Twelve M8 socket screws of class 12.9 hold a robot's wrist body to its reducer. Each pulls about 28 kN, and their 13 mm heads would bear directly on ductile iron around 9 mm holes. Design something to go under the heads that spreads this load and cannot be fitted wrongly.

Datum is the reducer's axis and the milled iron face.
- Screws: evenly spaced on a 71 mm circle.
- Room: a round well, 87 mm across at its narrowest. There is 12 mm from the iron face to the lid above the heads, and the heads take 8 of it.

The joint passes 850 N m, reversing, and must not settle. The well is closed and dry. We build 400 arms a year, with one such joint in each.

Directly under a head the bearing area is only 69 mm², so the iron would see about 400 MPa. A 3.04 mm steel plate spreads the load at roughly 45 degrees to a 19 mm circle, which the ring's edges trim a little. That leaves about 190 mm² and 150 MPa.

One ring replaces twelve loose washers, and none can be forgotten in the well. It is laser-cut from S355, tumbled to take off burrs that would settle under load, and zinc plated. Both faces are alike, so it fits either way up.

The outside is 86 mm, which leaves 0.5 mm all round in the well. The inside is 55 mm. Both edges lie at least 1 mm beyond the heads, so every head bears fully. The twelve holes are 9 mm, like those in the iron. Above the heads almost 1 mm stays free under the lid.

CAD program (CadQuery, mm):

```python
"""Load ring."""

import cadquery as cq

PLATE = 3.04
CLEARANCE = {3: 3.4, 4: 4.5, 5: 5.5, 6: 6.6, 8: 9, 10: 11, 12: 13.5, 16: 17.5}
OUTPUT_SCREWS = {"count": 12, "circle": 71, "screw": 8}
CAP_WELL = (87, 9)  # the lid's recess over the screw heads: width and depth; the well's other 3 mm are in the iron

LOAD_RING = (
    cq.Workplane("XY")
    .circle((CAP_WELL[0] - 1) / 2)
    .circle(55 / 2)
    .extrude(PLATE)
    .faces(">Z")
    .workplane(origin=(0, 0, PLATE))
    .polarArray(OUTPUT_SCREWS["circle"] / 2, 180 / OUTPUT_SCREWS["count"], 360, OUTPUT_SCREWS["count"])
    .hole(CLEARANCE[OUTPUT_SCREWS["screw"]])
)

result = LOAD_RING
```
